Three air controls ride on the vertical unit of a dispensing robot, and this bracket holds them where the user can reach: a panel-mounted regulator with a 28 mm neck and a body 34 mm square and 33 mm deep, a hand valve, whose lever stands out 78 mm, on two M3 screws set 12 mm by 16 mm apart, and a solenoid valve on two M3 screws 16 mm apart. It mounts on the unit's flat back with M4 threads at ±28 mm from the centre line, 240 and 268 mm above the unit's underside, over a plate that ends at height 223; the unit is 78 mm wide, and a sensor lead leaves its back at the centre, height 254, through a 10 mm hole. The hand pushes with up to 30 N, and the yearly need is 300.

The controls belong at the sides, but the threads are at the back, so a U round the unit is the direct answer. I cut it by laser from 3 mm stainless 304 and bend it twice. It needs no coating, and M3 threads tapped straight into the sheet get six turns.

The left leg passes 3 mm beside the unit and takes the solenoid valve outside. The right leg stands 65 mm clear, because the regulator's body sits inside it with the knob through a 28.5 mm hole.

The back and the bends are 52 mm high, from 228 to 280, and clear the plate below. The right leg continues up to 354 for the lever valve above the regulator. With 30 N up or down on the lever's tip, 80 mm out from the sheet, the leg sees 2,400 N mm on 82 mm³, or 29 MPa. A 10 mm hole in the back lets the sensor lead out.

The model, in CadQuery:

```python
"""Air bracket. Origin: at the height of the vertical unit's underside, on its centre line, 50 mm in front of its flat back; y points to the back, z up."""

import cadquery as cq

CLEARANCE = {3: 3.4, 4: 4.5, 5: 5.5, 6: 6.6}
BUSH_HOLE = 10
Z_BACK = 50
AIR_T, AIR_LEGS, AIR_Z = 3, (-45, 107), (228, 280, 354)
Z_WIRE = sum(AIR_Z[:2]) / 2
REGULATOR_AT, LEVER_VALVE_AT, SOLENOID_AT = (12, 251), (19.5, 303.5), (21, 254)  # y and z on the air bracket's legs

AIR_BRACKET_SEATS = [(x, z) for x in (-28, 28) for z in (AIR_Z[0] + 12, AIR_Z[1] - 12)]
LEVER_VALVE_SEATS = [(LEVER_VALVE_AT[0] + y, LEVER_VALVE_AT[1] + z) for y, z in ((-6, -8), (6, 8))]
SOLENOID_SEATS = [(SOLENOID_AT[0] + 9, SOLENOID_AT[1] + z) for z in (-8, 8)]

(left, right), (low, web, high), back = AIR_LEGS, AIR_Z, Z_BACK + AIR_T

right_leg = cq.Workplane("YZ", origin=(right - AIR_T, 0, 0))
left_leg = cq.Workplane("YZ", origin=(left, 0, 0))
back_face = cq.Workplane("XZ", origin=(0, back, 0))

# The bent strip: its inner radius is AIR_T
inside = (
    cq.Workplane("XY", origin=(left + AIR_T, 5, low))
    .box(right - left - 2 * AIR_T, Z_BACK - 5, web - low, centered=False)
    .edges("|Z and >Y")
    .fillet(AIR_T)
)
strip = (
    cq.Workplane("XY", origin=(left, 5, low))
    .box(right - left, back - 5, web - low, centered=False)
    .edges("|Z and >Y")
    .fillet(2 * AIR_T)
    .cut(inside)
)

# The tall plate of the right leg
plate = (
    right_leg.polyline([(-9, low), (Z_BACK - 4, low), (Z_BACK - 4, high), (-9, high)])
    .close()
    .extrude(AIR_T)
    .edges("|X and <Y and <Z")
    .fillet(12)
    .edges("|X and >Z")
    .fillet(3)
)

result = (
    strip.union(plate)
    .cut(right_leg.pushPoints([REGULATOR_AT]).circle(28.5 / 2).extrude(AIR_T))
    .cut(back_face.pushPoints(AIR_BRACKET_SEATS).circle(CLEARANCE[4] / 2).extrude(AIR_T))
    .cut(back_face.center(0, Z_WIRE).circle(BUSH_HOLE / 2).extrude(AIR_T))
    .cut(right_leg.pushPoints(LEVER_VALVE_SEATS).circle(3 / 2).extrude(AIR_T))
    .cut(left_leg.pushPoints(SOLENOID_SEATS).circle(3 / 2).extrude(AIR_T))
)
```
